Two crossed blades of hand-held metal shears pivot on this bolt. Measure depth from the outer face of the near blade.

- Near blade: depth 0 to 6 mm, bore 9.00 mm, in a spot face 14.5 mm across. It swings 15.6° against the far blade at every cut.
- Far blade: depth 6 to 12 mm, hole 8.85 mm.
- A bought self-locking nut, M8 × 1 and 5 mm high, bears on the far blade.
- The blades push sideways in opposite directions, with up to 8 kN where they meet at 6 mm depth.
- The swinging must not disturb the nut's setting. The user takes up wear with a 5 mm hexagon key on the near side and a spanner on the nut.
- Room: 5 mm outside the near blade, 7 mm beyond the far one.
- Rain and grit; 200,000 a year.

The side load should fall on a full shank, and the bolt should stay still in the far blade. The shank is 8.93 mm thick and 10.2 mm long: the near blade turns on the first 6 mm with 0.07 mm of play, and the last 4.2 mm enters the far blade. There a rolled straight knurl grips the 8.85 mm hole, so swinging cannot turn the bolt in the nut. At 8 kN the shank sees 8000 / 62.6 = 128 MPa in shear, and the thread only pulls.

The bolt ends 17.5 mm under the head, 0.5 mm past the nut. The head is 14 mm across, to fit the spot face, and 4 mm high, with a socket 2.6 mm deep for the key.

It is cold headed from 23MnB4, which suits the volume and wastes little steel, then hardened and nickel plated.

The part in CadQuery (millimetres):

```python
"""Centre bolt."""

from math import cos, radians

import cadquery as cq

BOLT_HEAD_D, BOLT_HEAD_H, SOCKET_AF, SOCKET_DEPTH, SOCKET_MOUTH_D = 14, 4, 5.1, 2.6, 7
SHANK_D = 8.93
SHANK_L = 10.2
BOLT_L = 17.5
THREAD_D = 8


def socket_hollow():
    """What is round in the socket: its pointed floor and countersunk mouth."""
    bore, floor = SOCKET_AF / 2 - 0.1, BOLT_HEAD_H - SOCKET_DEPTH
    return [(0, floor - 0.8), (bore, floor), (bore, BOLT_HEAD_H - 0.5), (SOCKET_MOUTH_D / 2, BOLT_HEAD_H)]


rim, shank, tip = BOLT_HEAD_D / 2, SHANK_D / 2, THREAD_D / 2
bolt = (
    cq.Workplane("XZ")
    .moveTo(0, BOLT_HEAD_H)
    .lineTo(4.2, BOLT_HEAD_H)
    .threePointArc((6, 2.8), (rim, 1))
    .lineTo(rim, 0)
    .lineTo(shank, 0)
    .lineTo(shank, -SHANK_L)
    .lineTo(tip, -SHANK_L - 0.4)
    .lineTo(tip, 0.6 - BOLT_L)
    .lineTo(tip - 0.6, -BOLT_L)
    .lineTo(0, -BOLT_L)
    .close()
    .revolve(360, (0, 0), (0, 1))
)
hexagon = (
    cq.Workplane("XY", origin=(0, 0, BOLT_HEAD_H))
    .polygon(6, SOCKET_AF / cos(radians(30)))
    .extrude(-SOCKET_DEPTH)
)
hollow = (
    cq.Workplane("XZ")
    .polyline([*socket_hollow(), (0, BOLT_HEAD_H)])
    .close()
    .revolve(360, (0, 0), (0, 1))
)

result = bolt.cut(hexagon).cut(hollow)
```
